A robot track is joined from nine bed sections. This part carries the guide rail along one side of a section. Positions are x from the section's start, y from the track's centre line and z from the floor, in mm.

- Sections follow each other by 999.03; the parts of two sections must not touch.
- It stands on a box section with its top at z 145, from y 290 to 370.
- The rail is 45 wide, centred on y 357, with its underside at z 193 and M12 screws at 105 pitch. Each full rail is centred on a joint between sections and must be lined up sideways.
- The running block's underside passes 10 above the rail's underside.
- A splice plate lies against the face at y 290. At z 169, on each side of the joint, it has M12 screws at 80 and 160 and one 16 mm dowel at 28.
- A block loads the rail with 17 kN; 15 kN crosses a joint.
- 1,350 a year.

The rail needs a straight, stiff seat over a welded bed, so I take S355 flat bar and saw it 998 mm long, which leaves a gap at each joint. It is 90 mm wide and 48 mm high under the rail.

Welding would pull a finished seat out of line. Seat and holes are therefore machined on the welded section, and the sawn bar is left 2 mm high for that. The same cut leaves a shoulder at y 334.5. The rail is pushed against it and needs no other alignment. The shoulder is 5 mm high, half of the room under the running block.

Ten M12 threads, 22 mm deep, take the rail, the first 52.5 mm from the joint. The inner face has four M12 threads and two reamed 16 mm holes for the splice plates. One dowel carries a joint's 15 kN into the bar, at 15,000 / 201 = 75 MPa.

The model, in CadQuery:

```python
"""Rail bar."""

import math
import cadquery as cq

MODULE = 1000
PITCH = {12: 1.75}
REAMING = 0.25

BED_Y = 290
BAR_Z = (145, 193)
RAIL_BAR_W = 90
SEAM = 1
SPAN = (SEAM, MODULE - SEAM)  # of the bar, from the section's start
RAIL_Y, RAIL = 357, (45, 38)  # roller rail size 45, ISO 12090-1
RAIL_SCREWS = [105 * (k - 4.5) for k in range(10)]  # from a rail's middle
RAIL_SHOULDER = (RAIL_Y - RAIL[0] / 2, BAR_Z[1] + 5)  # y and top of the edge that lines the rails up
TRACK_PITCH, RACK_TEETH = math.pi * 3, 106
MODULE_STEP = RACK_TEETH * TRACK_PITCH  # the modules follow each other by whole teeth, and their sawn ends don't touch
JOINT = (MODULE - MODULE_STEP) / 2
SPLICE_Z = 169
SPLICE_SCREWS, SPLICE_DOWELS = (-160, -80, 80, 160), (-28, 28)  # the dowels carry a block's 15 kN over the joint


def drilled(d, depth, core, run):
    """The room of one hole, down from z = 0."""
    r = d / 2
    return (
        cq.Workplane("XZ")
        .polyline([
            (0, 0), (r, 0), (r, -depth), (core, -depth),
            (core, -depth - run), (0, -depth - run - 0.6 * core),
        ])
        .close()
        .revolve(360, (0, 0, 0), (0, 1, 0))
        .val()
    )


def tapped(d, depth):
    return drilled(d, depth, (d - PITCH[d]) / 2, 3 * PITCH[d])


def dowel(d, depth):
    return drilled(d, depth, (d - REAMING) / 2, 1)


def holes(face, xs, room):
    points = [(JOINT + x % MODULE_STEP, 0) for x in xs]
    return face.pushPoints(points).eachpoint(lambda loc: room.moved(loc), True)


top = cq.Workplane("XY", origin=(0, RAIL_Y, BAR_Z[1]))
back = cq.Workplane("XZ", origin=(0, BED_Y, SPLICE_Z))

result = (
    cq.Workplane("YZ", origin=(SPAN[0], 0, 0))
    .polyline([
        (BED_Y, BAR_Z[0]),
        (BED_Y + RAIL_BAR_W, BAR_Z[0]),
        (BED_Y + RAIL_BAR_W, BAR_Z[1]),
        (RAIL_SHOULDER[0], BAR_Z[1]),
        RAIL_SHOULDER,
        (BED_Y, RAIL_SHOULDER[1]),
    ])
    .close()
    .extrude(SPAN[1] - SPAN[0])
    .cut(holes(top, RAIL_SCREWS, tapped(12, 22)))
    .cut(holes(back, SPLICE_SCREWS, tapped(12, 24)))
    .cut(holes(back, SPLICE_DOWELS, dowel(16, 28)))
)
```
